This part closes the lower end of a drinks flagon. Take the body's lower end face as zero, with up positive.

The brass body has a recess 93.6 mm in diameter from 0 to +4 mm. It ends at a shoulder facing down, above which the bore is 91.8 mm. The brass foot below has a curved seat of 3.9 mm radius, running from radius 46.8 mm at 0 to radius 45.5 mm at −2.9 mm, and is open inside that. The body is lowered over your part, which must then be unable to fall out, even if its joint is heated again.

It carries 11 N of wine or beer and must be leak-tight, easy to wash by hand, and flush with the bore. The metal may hold at most 0.1% lead. Quantity: 1,500 a year.

A shallow dish with its flange up uses both neighbours: the foot's seat holds its corner and the body's shoulder stops its edge. I spin it from 0.8 mm C260 brass sheet, which has no added lead and solders well, and then tin it.

It is 93.4 mm across, so there is 0.1 mm all round for solder, and its 91.8 mm inside is flush with the bore. The height is 7.7 mm, from −3.8 to +3.9 mm, which leaves 0.1 mm under the shoulder. The inner corner has a 3 mm radius, good for spinning and for washing. Above the corner the straight flange gives the solder a lap of 3.9 mm.

The load is small. The bore narrows upward, so the drink presses on the disc with more than its own 11 N: filled to the rim it stands 211 mm deep, which makes 2.07 kPa, or 13.7 N. Spread over the disc, that gives about 8.5 MPa even if the edge is free to turn.

The part in FreeCAD (millimetres):

```python
"""Bottom. Z = 0 is its underside, 3.8 mm below the body's lower end face."""

import FreeCAD as App
import Part
from FreeCAD import Vector

SEAM = 0.1  # room for solder between machined faces; the tin goes on after soldering
FOOT_H = 49
SOCKET_H = 6
LEDGE_Z = FOOT_H - SOCKET_H
RIM_Z = 251
LIP_H = 9
COLLAR_H = 37
BORE = [(45.9, -204), (45.2, -187), (44, -172), (42, -142), (37.1, -COLLAR_H), (37.1, -LIP_H), (40.6, 0)]  # from the shoulder over the bottom
BOTTOM_T, BOTTOM_COVE = 0.8, 3
BOTTOM_R = BORE[0][0] + BOTTOM_T
BOTTOM_Z = LEDGE_Z - BOTTOM_COVE - BOTTOM_T
BOTTOM_H = RIM_Z + BORE[0][1] - SEAM - BOTTOM_Z


def rounded_disc(radius, z, fillet):
    disc = Part.makeCylinder(radius, BOTTOM_H, Vector(0, 0, z))
    lower = [e for e in disc.Edges if e.CenterOfMass.z < z + 0.01]
    return disc.makeFillet(fillet, lower)


outside = rounded_disc(BOTTOM_R, 0, BOTTOM_COVE + BOTTOM_T)
inside = rounded_disc(BOTTOM_R - BOTTOM_T, BOTTOM_T, BOTTOM_COVE)
bottom = outside.cut(inside)

result = bottom
Part.show(result)
```
